Two formed torso shells, each 3 mm thick, meet edge to edge at a robot's hips with a 0.4 mm gap. Thin sheet wanders, and a step there would show. We want something behind the joint that keeps the two faces level, one on each hip, 40 a year.

Measure heights from the shells' lower edge:
- A side panel's rim lies behind the joint from 42 mm upward, so stay between 0 and 42.
- The inner faces lean outward by about 9 degrees going up. From the joint each shell also curves away toward the robot's middle, at about 2.5 degrees at first and 5 degrees 10 mm on. That makes 0.6 mm over those 10 mm.

The front shell stays on while the rear one is drawn straight back for service, many times over. There is no weight to carry, only the push of a hand on one shell.

A strip behind the joint, fixed to one shell only, keeps the other from sinking in and still lets it slide away. I bond it to the front shell, which stays on.

The strip is 20 mm wide, 10 on each side of the joint, and 30 mm high. It starts 5 mm above the lower edge, where it stays out of sight, and ends 7 mm below the side panel's rim.

Its outer face follows both shells: the outward lean, and the shallow ridge where their two tapers meet. A flat strip cut from sheet would touch only in places, so I print it in PA12. The face lies 0.15 mm inside the shells. On the front half that is room for the adhesive; on the rear half it is the sliding play.

Two millimetres of thickness is stiff enough over a 10 mm overhang, and nylon slides well against the shell's inner face.

The strip alone holds one way only. It can't stop the rear shell from standing proud, or the front one from being pushed in, and the step could then grow as far as the sheet wanders or gives. So I ask the rear shell's designer for a printed keeper on each hip, a left and a right one. It is 30 mm high, level with the strip, and bonded inside the rear shell from 11 to 25 mm behind the joint. A 2 mm tongue reaches 6 mm forward from it, so that 5 mm of the tongue lie behind the strip, whose inner face is left plain there.

The tongue's outer face runs straight back, 0.15 mm clear of the strip's rear end, so that the shell still slides off. A 1 mm bevel at its tip leads it behind the strip again, even where the sheet stands 1 mm proud. The faces are kept level only with both pieces in place; the play is then 0.15 mm each way.

The part in CadQuery (millimetres):

```python
"""Hip lap for the right hip; the left one is the same part, turned half round.

The joint lies at x = 0 and the rear is toward +x. z is the height above the floor: the shells' lower edge is at z = 465.
"""

import math
import cadquery as cq

WALL = 3  # all shells
LEAN = math.tan(math.radians(1.6))  # draft of the formed halves
GLUE = 0.15  # room for a bond
LAP = 10  # the tongue of the rear shell's keeper lies behind the last 5 mm
LAP_T = 2
HIP_LAP = (470, 500)
TORSO_ROWS = [(380, 110, 110, 160, 2.45, 0), (450, 113, 113, 166, 2.45, 0), (515, 118, 118, 177, 2.4, 0), (575, 123, 123, 189, 2.35, 0),
              (618, 125, 125, 195, 2.3, 0), (644, 126, 126, 198, 2.3, 0), (657, 127, 127, 199, 2.3, 0), (663, 127, 127, 200, 2.3, 0),
              (680, 128, 128, 200, 2.3, 0), (700, 128, 128, 202, 2.3, 0), (730, 129, 129, 204, 2.25, 0), (785, 127, 127, 205, 2.2, 0),
              (840, 120, 120, 202, 2.2, 0.2), (880, 109, 109, 195, 2.2, 0.4), (898, 102, 102, 188, 2.2, 0.5), (910, 95, 95, 182, 2.2, 0.6),
              (922, 86, 88, 174, 2.2, 0.8), (938, 70, 79, 160, 2.1, 1), (951, 57, 74, 126, 2, 1), (966, 48, 68, 94, 2, 1),
              (986, 40, 61, 73, 2, 1), (1004, 38, 59, 69, 2, 0.4), (1020, 38, 59, 69, 2, 0)]
WEDGE_ROWS = {618: 0.03, 644: 0.18, 657: 0.56, 663: 1, 680: 1, 700: 1, 730: 1, 785: 1, 840: 1, 880: 1, 898: 1, 910: 1, 922: 0.2}
WEDGE_HALF = 88
WEDGE_BLEND = [(0, 1), (0.36, 1), (0.66, 1), (0.87, 1), (1.04, 1), (1.07, 0.62), (1.13, 0.31), (1.24, 0.11), (1.39, 0.02), (1.57, 0)]
SCREEN_AT, SCREEN_LEAN = (-150, 0, 789), 20
SIDE = 13  # points of a section, from the seam on, that shape the lap


def blend(points, steps):
    """A smooth run from the first to the last of the points, drawn toward those between."""
    p = [points[0] * 2 - points[1], *points, points[-1] * 2 - points[-2]]
    spots = [(k, i / steps) for k in range(len(points) - 1) for i in range(steps)] + [(len(points) - 2, 1)]
    return [(p[k] * (1 - t) ** 3 + p[k + 1] * (3 * t ** 3 - 6 * t * t + 4) + p[k + 2] * (3 * (t + t * t - t ** 3) + 1) + p[k + 3] * t ** 3) * (1 / 6) for k, t in spots]


def through(points):
    return cq.Edge.makeSpline(points, parameters=[k / (len(points) - 1) for k in range(len(points))])


def oval(a, b, n, t):
    """A point of an oval with half axes a and b: n = 2 is an ellipse, 40 nearly a rectangle."""
    return tuple(size * math.copysign(round(abs(v), 12) ** (2 / n), v) for size, v in ((a, math.cos(t)), (b, math.sin(t))))


def depth_at(a, b, n, y):
    return a * (1 - (y / b) ** n) ** (1 / n)


def round_to_side(a, b, n, y, shares):
    """Points of an oval from beyond y to its widest place."""
    start = math.asin((y / b) ** (n / 2))
    return [oval(a, b, n, start + (math.pi / 2 - start) * share) for share in shares]


def drafted(quarter, z, tilt, way):
    """A section of a formed half from seam to seam; way is -1 for the front, 1 for the back."""
    half = quarter[-1][1]
    points = [cq.Vector(way * x, y * (1 - LEAN * x / half), z - LEAN * tilt * x * y / half) for x, y in quarter]
    return ([cq.Vector(p.x, -p.y, p.z) for p in points[:0:-1]] + points)[::way]


def torso_section(z, front, back, half, n, tilt, way):
    a, rise = (front, WEDGE_ROWS.get(z, 0)) if way < 0 else (back, 0)
    screen = -SCREEN_AT[0] - (z - SCREEN_AT[2]) * math.tan(math.radians(SCREEN_LEAN))
    chest = []
    for place, share in WEDGE_BLEND:
        y = place * min(WEDGE_HALF, half * 0.47)
        x = depth_at(a, half, n, y)
        chest.append((x + (screen - x) * rise * share, y))
    return drafted(chest + round_to_side(a, half, n, y, (0.21, 0.43, 0.64, 0.82, 0.94, 1)), z, tilt, way)


def net():
    """Points of the skin of the chest, section by section."""
    sections = [torso_section(*row, -1) for row in TORSO_ROWS]
    return list(zip(*(blend(line, 2) for line in zip(*(blend(section, 2) for section in sections)))))


def ribs(grid, under):
    """Upright lines beside the right seam, so far under the skin."""
    rows = []
    shut = cq.Vector(1, 0, 0)
    for i, section in enumerate(grid):
        rows.append([])
        for k, p in enumerate(section[:SIDE]):
            across = section[k + 1] - section[max(k - 1, 0)]
            up = grid[i + 1][k] - grid[i - 1][k] if 0 < i < len(grid) - 1 else cq.Vector(0, 0, 1)
            out = across.cross(up).normalized()
            rows[-1].append(p - (out if k else out - shut * out.dot(shut)) * under)
    return [through([row[k] for row in rows]) for k in range(SIDE)]


def at_height(rib, z):
    """The point of a rib at height z."""
    low, high = 0.0, 1.0
    for _ in range(40):
        middle = (low + high) / 2
        if rib.positionAt(middle, mode="parameter").z < z:
            low = middle
        else:
            high = middle
    p = rib.positionAt(low, mode="parameter")
    return cq.Vector(p.x, p.y, z)


def lap_section(outer, inner, z):
    """The lap's outline at height z, the same on both sides of the joint."""
    skin, back = ([at_height(rib, z) for rib in side] for side in (outer, inner))
    skin_rear, back_rear = ([cq.Vector(-p.x, p.y, p.z) for p in side] for side in (skin, back))
    return cq.Wire.assembleEdges([
        through(skin[::-1]),
        through(skin_rear),
        cq.Edge.makeLine(skin_rear[-1], back_rear[-1]),
        through(back_rear[::-1]),
        through(back),
        cq.Edge.makeLine(back[-1], skin[-1]),
    ])


heights = HIP_LAP
grid = net()
outer = ribs(grid, WALL + GLUE)
inner = ribs(grid, WALL + GLUE + LAP_T)
levels = [heights[0] + (heights[1] - heights[0]) * k / 4 for k in range(5)]
band = cq.Solid.makeLoft([lap_section(outer, inner, z) for z in levels])

lap = cq.Workplane(obj=band).intersect(cq.Workplane("XY").box(2 * LAP, 400, 1200), clean=False)

result = lap
```
